Each end of a slotted air cylinder needs a block that holds the slot's two sealing bands. Datum: bore axis at the barrel's end face, x outward, z up.

- Slot in the barrel: 6 mm wide. The inner band fills it up to z 24.8.
- Two bare steel cords of 0.8 mm leave the inner band at y ±2.2, z 21. They are pulled with 50 N together, then pinched by an M3 × 6 screw with a 7 mm washer.
- The outer band, 14 mm wide, lies with its underside at z 28.2. Two M4 set screws, at x 3.5 and 11, press it onto the block.
- The end cap slides on afterwards. Its window is 17 mm wide and 17.5 mm deep, with its floor at z 20.5 and its roof at z 31.
- −10 to +60 °C.
- 10,000 a year.

The cords pull the block against the barrel and the set screws press it onto the window's floor, so it works in compression. At 10,000 a year, sintered steel gives this shape with only one hole left to drill and tap.

The body is 13.5 mm long, 13 mm wide and 7.7 mm high, and fills the height between floor and outer band. It is pressed along x. A groove 6 mm wide in its underside lets the cords pass. They turn up round a 2 mm radius at the outer edge, which spares them a sharp bend, and lie on the outer face under the washer. The M3 hole is at z 24.8.

A nose 4 mm long and 5.7 mm wide enters the slot and keeps the block central. Its underside stays 0.15 mm above the inner band. The last 4 mm of the block's underside slope up, so that the cap's window finds its way under it.

The model, in FreeCAD:

```python
"""Band anchor."""

import math
import FreeCAD as App
import Part
from FreeCAD import Vector

AXIS_HEIGHT = 35  # bore axis above the end cap's underside
CAP_W = 64
CENTRE_Z = CAP_W / 2 - AXIS_HEIGHT  # middle of the barrel's square section, from the bore axis
WINDOW_LOW_Z = 20.5
LEAD = 0.5  # chamfer on fits and mouths
BARREL_W = 63
TOP_Z = CENTRE_Z + BARREL_W / 2
SLOT_W = 6
GROOVE_R = 0.3
RECESS_DEPTH = 0.3
LIP_TOP_Z = 24.8
CORD_D = 0.8
CORD_Z = 21
OUTER_Z = TOP_Z - RECESS_DEPTH
ANCHOR_L, ANCHOR_W, ANCHOR_R, ANCHOR_NOSE_L, ANCHOR_WAY_W = 13.5, 13, 2, 4, 6
ANCHOR_LEAD_L, ANCHOR_LEAD_H, ANCHOR_LAND = 4, 1.7, 0.2  # its lead-in for the cap
PINCH_Z = 24.8
PINCH_D = 3
PINCH_CORE = 2.5
PINCH_THREAD = 6.5
PINCH_DEPTH = 8
PLAY = 0.15  # from the nose to each wall of the slot, and to the inner band below
DRILL_POINT = math.tan(math.radians(31))  # height of a 118 degree point, in radii


def polygon_face(points):
    return Part.Face(Part.makePolygon(points + points[:1]))


def drilled(d, depth, thread=None, thread_depth=0, mouth=None, point=True):
    """The room of a drilled hole from z = 0 downward, with its thread and a 90 degree countersink."""
    top = thread or d
    steps = [(0, 0), (mouth / 2, 0), (top / 2, (top - mouth) / 2)] if mouth else [(0, 0), (top / 2, 0)]
    if thread:
        steps += [(top / 2, -thread_depth), (d / 2, -thread_depth)]
    steps += [(d / 2, -depth), (0, -depth - point * DRILL_POINT * d / 2)]
    profile = polygon_face([Vector(x, 0, z) for x, z in steps])
    return profile.revolve(Vector(0, 0, 0), Vector(0, 0, 1), 360)


def facing(point, way):
    """A place whose z axis points that way."""
    return App.Placement(point, App.Rotation(Vector(0, 0, 1), way))


def band_anchor_pressing():
    """x = 0 on the barrel's end, against which the cords pull it. Its nose lies in the slot, and the outer band on its back."""
    lead = ANCHOR_L - ANCHOR_LEAD_L
    lead_top = WINDOW_LOW_Z + ANCHOR_LEAD_H
    side = [(0, WINDOW_LOW_Z), (lead, WINDOW_LOW_Z), (lead, WINDOW_LOW_Z + ANCHOR_LAND), (ANCHOR_L, lead_top),
            (ANCHOR_L, OUTER_Z), (0, OUTER_Z)]
    anchor = polygon_face([Vector(x, -ANCHOR_W / 2, z) for x, z in side]).extrude(Vector(0, ANCHOR_W, 0))
    corner = Vector(ANCHOR_L, 0, lead_top)
    anchor = anchor.makeFillet(ANCHOR_R, [e for e in anchor.Edges if e.CenterOfMass.distanceToPoint(corner) < 0.01])

    way = Part.makeBox(ANCHOR_L, ANCHOR_WAY_W, 2 * CORD_D,
                       Vector(0, -ANCHOR_WAY_W / 2, CORD_Z + CORD_D / 2 - 2 * CORD_D))
    way = way.makeFillet(GROOVE_R, [e for e in way.Edges if e.BoundBox.XLength > ANCHOR_L / 2])
    anchor = anchor.cut(way)

    half = SLOT_W / 2 - PLAY
    low = LIP_TOP_Z + PLAY
    nose = [(-half, OUTER_Z), (-half, low + LEAD), (-half + LEAD, low),
            (half - LEAD, low), (half, low + LEAD), (half, OUTER_Z)]
    nose = polygon_face([Vector(0, y, z) for y, z in nose]).extrude(Vector(-ANCHOR_NOSE_L, 0, 0))
    return anchor.fuse(nose).removeSplitter()


pressing = band_anchor_pressing()
hole = drilled(PINCH_CORE, PINCH_DEPTH, PINCH_D, PINCH_THREAD, PINCH_D + LEAD)
hole = hole.transformed(facing(Vector(ANCHOR_L, 0, PINCH_Z), Vector(1, 0, 0)).toMatrix())

result = pressing.cut(hole)
Part.show(result)
```
